- Job: carry the pull of two arm straps to an elbow hinge, inside the plastic shell of a left upper-arm cuff. The shell itself bears almost nothing.
- Load: about 320 N pushed into the cuff, shared by four strap anchors; with a straight arm, a couple of up to 35 N m.
- Axes: origin on the elbow axis, Y to the shoulder, X to the back, Z outward from the shell's outer face.
- It lies against the shell's inner face: a flat at Z -1.6, 8.7 mm wide at Y 62 and 19.9 mm at Y 142, between round sides of 39 mm radius.
- Hinge screws: M4 countersunk, 8 mm heads, at X 0, Y 62, 102 and 142.
- Anchor nuts: 5.5 mm bodies, 8 mm countersunk heads, at (37.3, 124.0), (33.8, 75.0), (-37.7, 130.0) and (-35.4, 98.0), square to the round sides.
- The shell is lined with 4 mm of foam. The band presses half way into it, which leaves 2 mm between band and arm, so nothing may stand proud. Sweat reaches it. Low mass matters.

Four anchors have to reach three screws by the shortest way, so the band is a spine with four arms. It is 7075-T6, 2 mm thick, laser-cut flat, rolled to the 39 mm sides, drilled, and anodised against sweat.

- The spine is 11 mm wide and runs 8 mm past the end screws.
- Each arm tapers from 26 mm or more at the centreline to 11 mm just past its nut, as the bending does. At 80 N and 35 mm, a full root sees 2,800 / (26 × 2² / 6) = 160 MPa. The lower front arm's root holds the screw at Y 102; less its 8 mm countersink, it sees 2,800 / (18 × 2² / 6) = 233 MPa.
- The lower back arm runs on to the spine's end. This leaves no notch on that side of the screw nearest the elbow.
- All seven holes are 5.5 mm, countersunk to 8 mm, so heads lie flush under the foam.

The inner corners are the weak spot: an estimated 400 MPa under a plain push, against a yield of 503 MPa. The straight-arm couple may exceed that if the cuff slips on the skin, and must be tested.

The part in build123d (millimetres):

```python
"""Upper band left."""

import functools
import math
from build123d import *

RIGHT = 1
UPPER_SCREWS = (62, 102, 142)
M3 = 3
M4 = 4
SUNK_HEAD = {M3: 6.72, M4: 8}  # ISO 10642 and JIS B 1111
SHELL_T = 1.6
TAPER = 4
UPPER_CUFF = dict(radius=39, top=0, land=0, tabs=47, span=(30, 195))
BAND_T, SPINE_W, SPINE_END, BAND_ROOT, BAND_EYE, BAND_FILLET = 2, 11, 8, 26, 11, 4  # under the foam
UPPER_STATIONS = ((126, 132), (77, 100))
NUT_D = 5.5


def sin(a):
    return math.sin(math.radians(a))


def cos(a):
    return math.cos(math.radians(a))


def tan(a):
    return math.tan(math.radians(a))


def corner_at(sketch, point):
    return sketch.vertices().sort_by_distance(Vector(point))[0]


def land(cuff, y):
    """Half the width of the flat between a cuff's two round wings."""
    return cuff["land"] + y * tan(TAPER)


def middle(cuff):
    return cuff["top"] - SHELL_T - cuff["radius"]


def wing(cuff, way, y):
    """The plane across the front (1) or back (-1) wing at y: origin on the wing's axis, x outward, y up."""
    return Plane((way * land(cuff, y), y, middle(cuff)), x_dir=(way * cos(TAPER), -sin(TAPER), 0), z_dir=(-sin(TAPER), -way * cos(TAPER), 0))


def tab_seat(cuff, way, y):
    """Where a strap's anchor tab lies on a shell: z out of the shell, x round it, away from the spine."""
    across, around = wing(cuff, way, y), cuff["tabs"]
    normal = across.x_dir * sin(around) + across.y_dir * cos(around)
    return Plane(across.origin + normal * (cuff["radius"] + SHELL_T), x_dir=across.x_dir * cos(around) - across.y_dir * sin(around), z_dir=normal)


def tab_seats(cuff, stations, side=RIGHT):
    return [tab_seat(cuff, side * way, y).location for pair in stations for way, y in zip((-1, 1), pair)]


def sleeve(cuff, sections, extra):
    """A tapered oval body, extra outside the cuff's inner face."""
    with BuildPart() as body:
        for y, swell, back, front in sections:
            with BuildSketch(Plane.XZ.offset(-y)), Locations(((front - back) / 2, middle(cuff))):
                SlotCenterToCenter(2 * land(cuff, y) + back + front, 2 * (cuff["radius"] + swell + extra))
        loft(ruled=True)
    return body.part


def lining(cuff, outline, low, thickness):
    """A sheet on a shell's inner face, cut square to that face, within an outline seen from outside and above the height low."""
    outside = sleeve(cuff, [(y, 0, 0, 0) for y in cuff["span"]], 0).faces().filter_by(Plane.XZ, reverse=True)
    with BuildPart() as window:
        extrude(Plane.XY.offset(low) * outline, amount=-low, dir=(0, 0, 1))
    return Solid.thicken(Shell([piece for face in outside for piece in (face.intersect(window.part) or ShapeList()).faces()]), -thickness)


def band_holes(cuff, stations, screws, side=RIGHT):
    """On a band's inner face, z toward the arm: the four tabs' nuts, then the three screws."""
    return [seat * Pos(Z=-SHELL_T - BAND_T) * Rot(X=180) for seat in (*tab_seats(cuff, stations, side), *(Pos(0, y, cuff["top"]) for y in screws))]


def band_outline(cuff, stations, screws):
    """A spine along the screws, and a tapered arm to each tab. An arm beside the first screw runs on to the spine's end, and leaves no notch there."""
    with BuildSketch() as plan:
        with Locations((0, screws[1])):
            RectangleRounded(SPINE_W, abs(screws[-1] - screws[0]) + 2 * SPINE_END, BAND_FILLET)
        for x, y, _ in (tuple(seat.position) for seat in band_holes(cuff, stations, screws)[:4]):
            root, way = min(max(y, min(screws) + BAND_ROOT / 2), max(screws) - BAND_ROOT / 2), 1 if x > 0 else -1
            tip = [(x + way * BAND_EYE / 2, y + k * BAND_EYE / 2) for k in (-1, 1)]
            heel = [(0, root - BAND_ROOT / 2)]
            if abs(heel[0][1] - screws[0]) < SPINE_END:
                heel = [(k * way * SPINE_W, screws[0] - SPINE_END) for k in (0, 1)]
            Polygon(*[*heel, *tip, (0, root + BAND_ROOT / 2)][::way], align=None)
            fillet([corner_at(plan, p) for p in (*heel[1:], *tip)], BAND_FILLET)
        fillet(plan.vertices().filter_by(lambda v: abs(v.X) < SPINE_W and min(screws) - 2 < v.Y < max(screws) + 2), BAND_FILLET / 2)
    return plan.sketch


def cuff_band(cuff, stations, screws):
    """Takes the straps' pull and the arm's push to the hinge, so that the shell only spreads the pressure."""
    with BuildPart() as part:
        add(lining(cuff, band_outline(cuff, stations, screws), middle(cuff), BAND_T))
        with Locations(*(seat * Pos(Z=0.5) for seat in band_holes(cuff, stations, screws))):
            CounterSinkHole(NUT_D / 2, SUNK_HEAD[M4] / 2 + 0.5, depth=2 * BAND_T, counter_sink_angle=90)
    return part.part


@functools.cache
def make_upper_band_right():
    return cuff_band(UPPER_CUFF, UPPER_STATIONS, UPPER_SCREWS)


shape = make_upper_band_right()

with BuildPart() as part:
    add(shape)
    mirror(about=Plane.YZ, mode=Mode.REPLACE)

result = part.part
```
